Where cartons of up to 67 kg enter a spiral conveyor at 0.52 m/s, this side guide keeps them within 235 mm of the belt's middle. Measured from the start of the helix and the top of the level belt, it stands on a side plate's flange, whose inner edge is 196 mm from the middle: the flange is level at 21.2 mm below the belt from 323 to 735 mm, and from a kink at 320 mm it climbs 36 mm toward the helix, while the belt itself rises 38.6 mm between 447 mm and the start. M6 tapped holes lie 214 mm from the middle, at 375 and 681 mm and at 55 and 263 mm up the slope from the kink, and their screws also hold 2 mm wear strips on top; a disc of 98 mm radius turns up to 230 mm from the middle, its axis at 810 mm and 99.7 mm down, and a roller's fork begins at 881 mm. The yearly need is 400.

A straight guide face and a foot to screw down can be one piece of sheet. It is laser-cut from 2.66 mm S235, bent and powder-coated, which needs no press tool at 400 a year.

The foot is in two lengths with 6 mm between them, because one bend cannot follow the flange round its kink. Both lie between flange and wear strips, so four M6 screws in 6.6 mm holes hold guide and strips together.

The foot ends at 735 mm. Further on it would run into the disc, which reaches inward past it. Only the upright wall continues, 5 mm outside the disc, and stops at 870 mm, nearly 12 mm short of the roller's fork.

The top edge is 22 mm above the level belt. From the kink it climbs to 132 mm at the helix. Had it stayed at 22 mm, the belt, 38.6 mm higher there, would have risen above it.

CAD program (FreeCAD, mm):

```python
"""Infeed inner skirt. A low, straight side guide that climbs over the ramp to stay above the rising belt."""

import FreeCAD as App
import Part
from FreeCAD import Vector
from math import atan, cos, degrees, hypot, pi, radians, sin

GA12 = 2.66
PLATE = 4.76
CLEAR = {6: 6.6, 8: 9, 10: 11, 12: 13.5, 14: 14.5, 16: 18}
BELT_R, RISE, STATIONS, STATION_ANGLE = 650, 711, 34, 45
INFEED_Z, DISCHARGE_Z = 355, 3454
STATION_DROP = RISE * STATION_ANGLE / 360
SLOPE = atan(RISE / (2 * pi * BELT_R))
RAMP_RISE = (DISCHARGE_Z - INFEED_Z - STATIONS * STATION_DROP) / 2
RAMP_R = RAMP_RISE / (1 - cos(SLOPE))
RAMP_RUN = RAMP_R * sin(SLOPE)
CHAIN_PITCH = 19.05
TEETH = 22
WRAP_R = TEETH * CHAIN_PITCH / (2 * pi)
SLATS = 665
SLAT_PITCH = 2 * CHAIN_PITCH
BASE_SLOPE = radians(5.5)
DIP_R = 1000
SKIRT_X = 235
FLANGE_X = 196
HEAD_Y = 812
KINK_Y = 320
INFEED_CLIMB = 36
STRIP_Z = -16.5
STRIP_T = 2
STRIP_SCREW_X = 214
STRIP_SHORT = 75
RAMP_STRIP_L, LEVEL_STRIP_L, STRIP_SCREW_END = 312, 410, 52
EDGE_Z = STRIP_Z - STRIP_T - GA12
SKIRT_Z = 96
LOW_SKIRT_Z = 22
SHELF_Y = 64
X, Y, Z = Vector(1, 0, 0), Vector(0, 1, 0), Vector(0, 0, 1)
SIDES = (-1, 1)
HELIX_L = STATIONS * STATION_DROP / sin(SLOPE)
BASE_SPAN = (HEAD_Y - (DIP_R - WRAP_R) * sin(BASE_SLOPE)) / cos(BASE_SLOPE)
WHEEL_RISE = BASE_SPAN * sin(BASE_SLOPE) + (DIP_R - WRAP_R) * (1 - cos(BASE_SLOPE))
TAKE_UP = WHEEL_RISE + HEAD_Y - BASE_SPAN - (DIP_R - WRAP_R) * BASE_SLOPE
IDLER_Y = (SLATS * SLAT_PITCH + TAKE_UP - HELIX_L - (DISCHARGE_Z - INFEED_Z) - pi * (2 * WRAP_R + BELT_R / 2)) / 2 - (RAMP_R * SLOPE - RAMP_RUN) - HEAD_Y


def pos(x, y, z):
    return App.Placement(Vector(x, y, z), App.Rotation())


def strip_places(climb, side):
    """The level and the sloping wear strip, each by the middle of its row of screws."""
    kink = pos(side * STRIP_SCREW_X, KINK_Y, EDGE_Z)
    slope = App.Placement(Vector(0, 0, 0), App.Rotation(X, -degrees(atan(climb / KINK_Y))))
    top = STRIP_Z - EDGE_Z
    return [kink * pos(0, 3 + LEVEL_STRIP_L / 2, top), kink * slope * pos(0, -3 - RAMP_STRIP_L / 2, top)]


def strip_screws(climb, side):
    return [at * pos(0, s * (length / 2 - STRIP_SCREW_END), 0) for at, length in zip(strip_places(climb, side), (LEVEL_STRIP_L, RAMP_STRIP_L)) for s in SIDES]


def drill(places, d, depth=20):
    """Holes under the heads of screws."""
    hole = Part.makeCylinder(d / 2, depth + 1, Vector(0, 0, -depth))
    return [hole.transformed(p.toMatrix()) for p in places]


def flange(start, end, out, turn, t, reach):
    """A flange bent square to a sheet. start to end is the outside corner line, out the way the sheet was heading,
    turn the way the flange goes, reach its outside length. The flat ends t and the bend's radius short of the line."""
    def at(u, v):
        return start + out * u + turn * v

    r = 2 * t  # outside radius of the bend
    c = sin(pi / 4)
    section = Part.Wire([
        Part.Arc(at(-r, t), at(-r + t * c, r - t * c), at(-t, r)).toShape(),
        Part.LineSegment(at(-t, r), at(-t, reach)).toShape(),
        Part.LineSegment(at(-t, reach), at(0, reach)).toShape(),
        Part.LineSegment(at(0, reach), at(0, r)).toShape(),
        Part.Arc(at(0, r), at(-r + r * c, r - r * c), at(-r, 0)).toShape(),
        Part.LineSegment(at(-r, 0), at(-r, t)).toShape(),
    ])
    return Part.Face(section).extrude(end - start)


def ramp_z(climb, y, below=0):
    """Height of the frame's sloping edge at y, or of a line so far below it."""
    return EDGE_Z + climb * (1 - y / KINK_Y) - below * hypot(1, climb / KINK_Y)


def edge_lines(climb, shaft_y):
    """The sloping and the level line on which a side plate's flange meets its skirt's: start, end, and the way up."""
    way = Vector(0, KINK_Y, -climb).normalize()
    kink = Vector(0, KINK_Y, EDGE_Z)
    return [(kink - way * (RAMP_STRIP_L + 4), kink - way * 3, X.cross(way)), (kink + Y * 3, Vector(0, shaft_y - STRIP_SHORT, EDGE_Z), Z)]


def edge_corners(climb, shaft_y, rise):
    return [((point + up * rise).y, (point + up * rise).z) for *ends, up in edge_lines(climb, shaft_y) for point in ends]


def skirt_flanges(side, climb, shaft_y):
    """A skirt's feet, which lie between the side plate's flanges and the wear strips."""
    out = X * (side * (SKIRT_X + GA12))
    return [flange(first + out, last + out, up * -1, X * -side, GA12, SKIRT_X + GA12 - FLANGE_X) for first, last, up in edge_lines(climb, shaft_y)]


def skirt_tongue(shaft_y):
    """The lower edge of a skirt where it runs on beside the end disc."""
    root = shaft_y - STRIP_SHORT + 3
    return [(root, EDGE_Z + 2 * GA12), (root, EDGE_Z + 0.5), (shaft_y + SHELF_Y - PLATE, EDGE_Z + 0.5)]


side = -1

tongue = skirt_tongue(IDLER_Y)
# corners (y, z) or rounded corners (y, z, radius)
top = [(tongue[-1][0], 0, 4), (IDLER_Y, LOW_SKIRT_Z, 20), (KINK_Y, LOW_SKIRT_Z, 20), (2, SKIRT_Z + INFEED_CLIMB), (2, ramp_z(INFEED_CLIMB, 2, -2 * GA12))]
corners = edge_corners(INFEED_CLIMB, IDLER_Y, 2 * GA12) + tongue + top
points = [Vector(side * SKIRT_X, c[0], c[1]) for c in corners]
skirt = Part.Face(Part.makePolygon(points + points[:1])).extrude(X * (side * GA12))
for y, z, radius in [c for c in top if len(c) == 3]:
    middle = Vector(side * (SKIRT_X + GA12 / 2), y, z)
    skirt = skirt.makeFillet(radius, [e for e in skirt.Edges if (e.CenterOfMass - middle).Length < 0.01])

skirt = skirt.fuse(skirt_flanges(side, INFEED_CLIMB, IDLER_Y))
skirt = skirt.cut(drill(strip_screws(INFEED_CLIMB, side), CLEAR[6]))

result = skirt.removeSplitter()
Part.show(result)
```
